Loose leaves under the two bearing carriers of a reducer's worm shaft set its end play, and this leaf, used with others of 0.25 and 0.08 mm, must let each pack be built from 0.40 to 0.50 mm in steps of at most 0.03 mm. Centred on the worm's axis, it lies between a flat housing face and an 86 mm carrier flange, round a 53.98 mm spigot and four 5/16 in screws on a 70 mm circle at 45° to the vertical, and it must cover a 6 mm wide oil slot in the housing face that runs from a 6.6 mm hole, 35 mm above the axis, down to the bore. It is clamped with sealant in mineral oil at up to 93 °C under a reversing worm thrust of 2,270 N, and 2,000 are needed a year.

Leaves of 0.25 and 0.08 mm alone leave a jump from 0.41 to 0.48 mm. At 0.13 mm this leaf adds packs of 0.42, 0.45, 0.46 and 0.47 mm, so no step exceeds 0.03 mm.

It is PET film, which withstands the oil, and a steel-rule die cuts the outline and all the holes. The 86 mm outside matches the flange. That leaves 4.7 mm of film beyond the oil hole, so the pack closes the slot and also serves as the gasket.

The 54.4 mm bore clears the spigot by 0.2 mm all round, and the 8.5 mm holes clear the screws by 0.3 mm, so the leaf drops on without buckling. The narrowest web, between bore and screw hole, is 3.55 mm, wide enough to cut and handle cleanly.

The face is about 3,250 mm². Even the whole thrust would change its pressure by only 2,270 / 3,250 = 0.7 MPa.

The part in FreeCAD (millimetres):

```python
"""Medium worm shim."""

import math

import FreeCAD as App
import Part
from FreeCAD import Vector

WORM_BORE = 54
MEDIUM = 0.13
SHIM_PLAY = 0.4
SCREW_HOLE, SCREWS = 8.5, 4
WORM_CARRIER = dict(d=86, circle=70, start=45, bore=WORM_BORE)


def screw_circle(carrier):
    radius = carrier["circle"] / 2
    angles = [math.radians(carrier["start"] + i * 360 / SCREWS) for i in range(SCREWS)]
    return [Vector(radius * math.cos(a), radius * math.sin(a), 0) for a in angles]


size = WORM_CARRIER
thickness = MEDIUM

leaf = Part.makeCylinder(size["d"] / 2, thickness)
leaf = leaf.cut(Part.makeCylinder((size["bore"] + SHIM_PLAY) / 2, thickness))
for point in screw_circle(size):
    leaf = leaf.cut(Part.makeCylinder(SCREW_HOLE / 2, thickness, point))

result = leaf
Part.show(result)
```
